- Keeps engine oil mist out of a solenoid's guide tube while a pin slides through.
- Pin: 4 mm, hardened and ground, 12 mm stroke, its tip chamfered to 3 mm. It is pushed through from behind at assembly.
- Pocket: 12 mm bore, 3 mm long. In front is a steel wall with an 8.5 mm opening toward the oil; behind is a flat steel washer with a 5 mm hole.
- Friction budget on the pin: 2 N, since the return spring has only 9.9 N at full reach.
- Splash and mist only, no pressure. -30 to 100 °C.
- Quantity: 50,000 a year.

Hot oil mist calls for fluororubber, and -30 °C for a low-temperature grade of it. The seal is moulded in one piece, with an outer ring that stays put and a lip that follows the pin.

The ring is 12.6 mm free in the 12 mm pocket, so it seals on its outside without glue. It is 2 mm wide and as long as the pocket, trapped between front wall and washer. A 1 mm web joins it to the lip, so the lip can flex on its own.

The lip points toward the oil. It narrows from 5 mm at the washer to 3.7 mm at its edge, which gives 0.15 mm of squeeze a side on the pin. That funnel also guides the 3 mm pin tip through from behind. Contact is only a 0.3 mm land, to keep the drag low; the 2 N still has to be measured. Chamfers of 0.4 mm help the ring into its pocket.

CAD program (FreeCAD, mm):

```python
"""Pin seal. Its lip points at the oil; ring and lip are drawn free, a little into bore and pin."""

import FreeCAD as App
import Part
from FreeCAD import Vector

LEAD_IN = 0.4
SEAL_D, SEAL_H, SEAL_RING, SEAL_WEB, SEAL_SQUEEZE = 12, 3, 2, 1, 0.3
LIP_T, LIP_LAND, LIP_SQUEEZE = 0.9, 0.3, 0.15
WASHER_HOLE = 5
PIN_D = 4


def half_section(points):
    """Half of a round piece's section, as (radius, z)."""
    corners = [Vector(r, 0, z) for r, z in points]
    return Part.Face(Part.makePolygon(corners + corners[:1]))


outer, lip = SEAL_D / 2 + SEAL_SQUEEZE, PIN_D / 2 - LIP_SQUEEZE
heel = WASHER_HOLE / 2
half = half_section([(heel, 0), (outer - LEAD_IN, 0), (outer, LEAD_IN),
                     (outer, SEAL_H - LEAD_IN), (outer - LEAD_IN, SEAL_H),
                     (outer - SEAL_RING, SEAL_H), (outer - SEAL_RING, SEAL_WEB),
                     (heel + LIP_T, SEAL_WEB), (lip + LIP_T, SEAL_H), (lip, SEAL_H), (lip, SEAL_H - LIP_LAND)])
seal = half.revolve(Vector(0, 0, 0), Vector(0, 0, 1), 360)

result = seal
Part.show(result)
```
